If its switches fail, a 60 kg gantry running at 1.5 m/s has to be caught at the end of its rails. At each end two hydraulic absorbers do this, and each needs a holder.

- Absorber: thread M20 x 1.5, 100 mm long, 20 mm stroke, rated for 40 J, axis 55 mm above the steel beam that carries the rail, and parallel to it. It is adjusted by its thread and locked by a nut.
- Worst case: the gantry arrives askew and one absorber takes all 68 J, about 4.2 kN.
- Room: the beam's edge lies 25 mm to one side of the axis, a moving belt 32 mm to the other. The rail ends 11 mm before the holder's face.
- The beam is part of a welded, painted frame.
- Number: 160 a year.

The holder is a short post, pushed at its top. At its foot the push gives 4,200 x 55 = 231 N m. A bar 36 mm wide and 20 mm thick has 36 x 20² / 6 = 2,400 mm³, so the stress is 96 MPa in the worst case, of 225 for S235 at this thickness. At 12 mm thick it would be 267 MPa and bend over.

These figures hold only for an absorber that can take the 68 J. The one chosen is rated for 40 J: in the worst case it runs out of stroke with up to 28 J left, and hits the holder much harder than 4.2 kN. Before the holders are made, it must be changed for one of the same thread and stroke that is rated for at least 68 J, at 60 kg and 1.5 m/s.

The 36 mm of width leave 8 mm of steel on each side of the M20 thread, and stay inside the beam's edge and clear of the belt. The height of 75 mm leaves 10 mm above the thread. Twenty millimetres of thickness also give the absorber 13 turns to hold by.

It is sawn from flat bar, drilled and tapped M20 x 1.5 right through, so that the absorber can be set from the front and locked behind. It is welded to the beam, which needs no bolt holes under the rail's end.

CAD program (build123d, mm):

```python
"""Stop plate."""

from collections import namedtuple
from build123d import *

Absorber = namedtuple("Absorber", "d cap stroke length")
X, Y, Z = Vector(1, 0, 0), Vector(0, 1, 0), Vector(0, 0, 1)
ON_BASE = (Align.CENTER, Align.CENTER, Align.MIN)
X_ABSORBER = Absorber(20, 8, 20, 100)
STOP_PLATE, STOP_PLATE_Z = (20, 36, 75), 55


def spot(x, y, z, up=Z, along=None):
    """A place whose z points along up, and whose x points along along."""
    return Location(Plane((x, y, z), along or (Y if abs(up.X) > 0.9 else X), up))


def drill(points, way, d, depth):
    with Locations(*[spot(*p, up=way) for p in points]):
        Cylinder(d / 2, depth, align=ON_BASE, mode=Mode.SUBTRACT)


with BuildPart() as stop:
    Box(*STOP_PLATE, align=ON_BASE)
    drill([(-STOP_PLATE[0] / 2, 0, STOP_PLATE_Z)], X, X_ABSORBER.d, STOP_PLATE[0])

result = stop.part
```
